This part ties the drive unit to the chassis of a three-wheeled forklift. 200 a year, dry halls.

Take the steering axis as datum, y towards the mast. Two upright walls, 20 mm thick and centred at x ±190, end level at the top and run from y -177 to 325, where a bulkhead stands. The drive unit comes up from below. Its top plate, 310 x 370, ends flush with the walls' tops and has M12 threads at x ±137.5 with y -147, 20 and 190, and at x 0 with y -147 and 190.

On that plate stand a 130 mm square motor flange on the axis, two 84 mm round flanges at (±56, 132), and six 16 mm screw heads on a 217 mm circle, one of them at y -108.5. All of these must pass. Ballast begins at x ±204. The wheel pushes up with 16.3 kN and drives with 4.5 kN either way, at the floor, 386 mm below the walls' tops.

A flat plate laid across both walls does the job: 400 x 502 x 20 mm, S235, cut and then drilled in a jig. Because the unit's plate bears against its underside, the wheel's push closes the joint. The eight M12 bolts mainly hold traction and the unit's own weight. The same push would lift the shelf off the walls, so it is welded to the bulkhead and, with 6 mm fillets in the inner corners under the shelf, along both walls.

The window is 238 x 297 mm with 15 mm corners. It runs from y -122 to 175, which clears the front screw head by 5.5 mm and the round flanges by 1.4 mm. Those flanges set its rear edge, since the rear bolts need the metal behind.

The worst bending is at the walls. Each side takes 8.15 kN at 42.5 mm from the wall's inner face. Over the 370 mm of the unit's plate the section modulus is 370 × 20² / 6 = 24,700 mm³, so the push causes 14 MPa. Traction tilts the unit with 4.5 kN × 386 mm = 1740 N m, half of it on each side. The push also stands 20 mm ahead of the plate's middle, which adds 8150 × 20 = 163,000 N mm a side. Together they crowd the push towards the plate's front end: 8150 / 370 + 1,033,000 × 6 / 370² = 67 N/mm there, instead of 22. That makes 43 MPa, far below the 225 MPa at which S235 of this thickness yields. The shelf pries about the walls' outer edges, so the fillets bear 67 × 62.5 / 20 = 209 N/mm, or 50 MPa in their 4.2 mm throats. The outer edges end flush with the walls and stay 4 mm off the ballast.

The model, in FreeCAD:

```python
"""Drive shelf."""

import FreeCAD as App
import Part
from FreeCAD import Vector


def grid(us, vs):
    return [(u, v) for u in us for v in vs]


CLEAR = {3: 3.4, 4: 4.5, 5: 5.5, 6: 6.6, 8: 9, 10: 11, 12: 13.5, 16: 17.5, 20: 22}
SIDE_T = 10
NOSE_Y = 148
FRONT_WALL_Y = 660
DRIVE_WALL_X, DRIVE_WALL_T, SHELF_T = 190, 20, 20
DRIVE_Y = 335
DRIVE_PLATE_SCREWS = [spot for spot in grid((-137.5, 0, 137.5), (-147, 20, 190)) if spot != (0, 20)]
SHELF_WINDOW = (-119, 119, -122, 175, 15)


def slab(u0, u1, v0, v1, thickness, radius=None):
    """A rectangular slab that stands on z = 0, with round corners if a radius is given."""
    body = Part.makeBox(u1 - u0, v1 - v0, thickness, Vector(u0, v0, 0))
    if radius:
        corners = [e for e in body.Edges if e.BoundBox.ZLength > thickness / 2]
        body = body.makeFillet(radius, corners)
    return body


def bosses(spots, diameter, height):
    """Cylinders that stand on z = 0."""
    return [Part.makeCylinder(diameter / 2, height, Vector(u, v, 0)) for u, v in spots]


half = DRIVE_WALL_X + DRIVE_WALL_T / 2
shelf = slab(-half, half, NOSE_Y + SIDE_T - DRIVE_Y, FRONT_WALL_Y - DRIVE_Y, SHELF_T)
u0, u1, v0, v1, radius = SHELF_WINDOW
shelf = shelf.cut(slab(u0, u1, v0, v1, SHELF_T, radius))
shelf = shelf.cut(bosses(DRIVE_PLATE_SCREWS, CLEAR[12], SHELF_T))

result = shelf
Part.show(result)
```
